An Indian courtier of the nineteenth century serves as one of the bishops in a figural chess set, and should be known by his dress from a player's seat. He is fixed on a turned plinth whose flat top is 20 mm across, with a central hole 5 mm wide and 7 mm deep. Above that top he may rise 70 mm, and he must keep within his 34.5 mm square. Players pick him up by any part: with the plinth held, he takes 5 N sideways at the head. He is painted, lives indoors, and is needed 40 times a year.

Forty a year pays for no mould, so he is printed upright in resin and painted. A 4.5 mm peg, 6 mm long, leaves room for glue in the hole, and a round base of 20 mm covers the plinth's top.

Dress makes him readable: a wound turban, a coat gathered into six folds, and a shawl falling from the neck down his back. He stands about 59 mm high. Both arms hang at his sides with the hands close against the coat, so no thin limb sticks out to be caught.

The coat ends 26 mm above the plinth, and below it two legs carry everything. Their ankles are 3.8 mm thick. A push of 5 N at the turban, about 53 mm above them, bends them with about 25 MPa, against some 45 that I expect of the resin. This has to be tested, and a fall on a hard floor may break him.

The part in CadQuery (millimetres):

```python
"""Courtier."""

from math import cos, pi, sin
import cadquery as cq

GAP = 0.5
GROUND_R = 10
GROUND_T = 2.5
PEG_D = 5
PEG_L = 6
BELT_T = 0.4
FOLD = 0.09


def ground():
    peg_r = (PEG_D - GAP) / 2
    profile = [(0, -PEG_L), (peg_r, -PEG_L), (peg_r, 0), (GROUND_R, 0), (GROUND_R, 1.5), (GROUND_R - 1.5, GROUND_T), (0, GROUND_T)]
    return cq.Workplane("XZ").polyline(profile).close().revolve(360, (0, 0, 0), (0, 1, 0))


def section(wide, deep, folds):
    """An oval, smooth or gathered into folds."""
    count = 2 * (folds or 4)
    rim = [cq.Vector(wide * cos(2 * pi * k / count), deep * sin(2 * pi * k / count), 0) * (1 - FOLD * (folds and k % 2)) for k in range(count)]
    if folds:
        return cq.Wire.assembleEdges(
            [cq.Edge.makeSpline([rim[k - 1], rim[k], rim[k + 1]], parameters=[0, 1, 2]) for k in range(0, count, 2)])
    return cq.Wire.assembleEdges([cq.Edge.makeSpline(rim, periodic=True, parameters=list(range(count + 1)))])


def carved(*rows, folds=0):
    """A flowing body through sections (x, y, z, half width, half depth) that stand square to its line; one size makes a section round."""
    spots, across = [cq.Vector(*row[:3]) for row in rows], cq.Vector(1, 0, 0)
    runs = [(b - a).normalized() for a, b in zip(spots, spots[1:])]
    wires = []
    for row, spot, before, after in zip(rows, spots, runs[:1] + runs, runs + runs[-1:]):
        way = (before + after).normalized()
        across = across - way * across.dot(way)
        wires.append(section(row[3], row[-1], folds).moved(cq.Location(cq.Plane(spot, across, way))))
    return cq.Workplane(obj=cq.Solid.makeLoft(wires))


def mirrored(side, rows):
    return [(side * x, *rest) for x, *rest in rows]


def fused(*parts):
    return parts[-1].union(cq.Workplane().newObject([part.val() for part in parts[:-1]]))


TORSO = [(0, 0.4, 2.4, 1.5), (0, 0.4, 0.8, 4.2, 2.4), (0, 0.3, -1.6, 5.6, 3.2), (0, 0, -5.5, 5.1, 3.7), (0, 0, -10.5, 4.1, 3),
         (0, 0.1, -15, 4.7, 3.3), (0, 0.2, -19, 3.9, 2.6)]
TURBAN = [(0, -3.7, 9.3, 0.8), (0, -2.5, 9.2, 2.9, 2.1), (0, 0.2, 8.9, 3.9, 2.8), (0, 2.9, 8.3, 3, 2.3), (0, 4.1, 7.9, 0.8)]
UPPER_ARM = [(-0.25, 0.7), (-0.1, 1.8), (0.25, 2.2), (0.65, 2), (1, 1.7), (1.17, 0.7)]  # as (share of the length, radius)
FOREARM = [(-0.2, 0.6), (0, 1.5), (0.35, 1.8), (0.7, 1.6), (1, 1.45)]
ARM = [(4.9, 0.3, -1.7), (7, 0.9, -8.6), (6.7, -0.9, -14.8)]  # shoulder, elbow and wrist


def head():
    skull = carved((0, -1.7, 2.9, 0.8), (0, -1.1, 3.7, 1.8, 2), (0, -0.4, 5.3, 2.4, 2.9), (0, -0.1, 7.2, 2.5, 3), (0, 0, 8.6, 1.7, 2.1))
    nose = carved((0, -2.6, 7.2, 0.3), (0, -3, 6.2, 0.4, 0.6), (0, -3.2, 5.3, 0.6, 0.8))
    eyes = cq.Workplane(origin=(0, -3.5, 6.6)).pushPoints([(-1.2, 0), (1.2, 0)]).sphere(0.8)
    mouth = cq.Workplane(origin=(0, -3.3, 4.5)).box(1.6, 1.4, 0.4)
    ears = cq.Workplane(origin=(0, 0, 5.9)).pushPoints([(-2.25, 0), (2.25, 0)]).sphere(0.7)
    neck = carved((0, 0.5, 0.5, 2.1), (0, 0.3, 3, 1.8), (0, 0.2, 5.6, 1.7))
    return skull.union(nose).cut(eyes).cut(mouth).union(ears).union(neck).union(carved(*TURBAN, folds=11))


def arm(side):
    """A sleeve, and a hand with fingers and thumb."""
    shoulder, elbow, wrist = [cq.Vector(*spot) for spot in mirrored(side, ARM)]
    parts = [carved(*[(*(a + (b - a) * share).toTuple(), r) for share, r in rows])
             for a, b, rows in ((shoulder, elbow, UPPER_ARM), (elbow, wrist, FOREARM))]
    cuff = cq.Location(cq.Plane(wrist, normal=wrist - elbow))
    fingers = carved((0, 0, -1.5, 0.9), (0, 0, 0.4, 1.05), (0, 0, 1.9, 1.4, 1.1), (0, 0.2, 3.4, 1.1, 0.7), folds=6)
    thumb = carved((0.2 * side, 0, 0.5, 0.5), (1.1 * side, 0.5, 1.5, 0.6), (1.3 * side, 1, 2.6, 0.45))
    return fused(*parts, *[cq.Workplane(obj=part.val().moved(cuff)) for part in (fingers, thumb)])


def torso():
    """With a waist belt."""
    girth = carved(*[(x, y, z, *[half + BELT_T for half in halves]) for x, y, z, *halves in TORSO])
    belt = girth.intersect(cq.Workplane(origin=(0, 0, -10.6)).box(20, 20, 2.2))
    return fused(carved(*TORSO), belt)


def bust(z, hem, flare, folds=0):
    """From the turban to the skirt of the coat, which ends hem below the shoulders."""
    skirt = carved((0, 0, -10.5, 3.6, 2.5), (0, 0, -14.5, 5.6, 4.1), (0, 0, -(14.5 + hem) / 2, 2.9 + flare / 2, 2.2 + 0.4 * flare),
                   (0, 0, -hem, flare, 0.8 * flare), folds=folds)
    return [part.translate((0, 0, z)) for part in (torso(), skirt, head(), arm(-1), arm(1))]


def boot(x, y, z, turn):
    shoe = carved((0, 2.3, 0.8, 0.8), (0, 1.2, 0.9, 1.7, 1.6), (0, -1.4, 0.8, 1.7, 1.5), (0, -3.7, 0.5, 1.4, 1), (0, -4.7, 0.4, 0.6))
    return shoe.rotate((0, 0, 0), (0, 0, 1), turn).translate((x, y, z))


def standing(hem, folds=0):
    legs = []
    for side, step in ((-1, 0.6), (1, -0.8)):
        legs.append(carved(*mirrored(side, [(1.8, 0.1, 31, 2.1), (2.3, step / 2 - 0.2, 24, 2.5), (2.8, step - 0.5, 17, 2.15), (3, step + 0.4, 11.5, 2.25),
                                            (3.1, step + 0.4, 6, 1.9), (3.1, step + 0.3, 1.5, 2)])))
        legs.append(boot(side * 3.1, step, GROUND_T, side * 14))
    return bust(47, hem, 3.4 + hem / 9, folds) + legs


shawl = carved((0, 1, 49.6, 2.4, 1.6), (0, 2.2, 47, 4.9, 2), (0, 3.2, 44, 2.8, 1.2), (0, 3.5, 41.6, 0.6), folds=6)

result = fused(*standing(21, folds=6), shawl, ground())
```
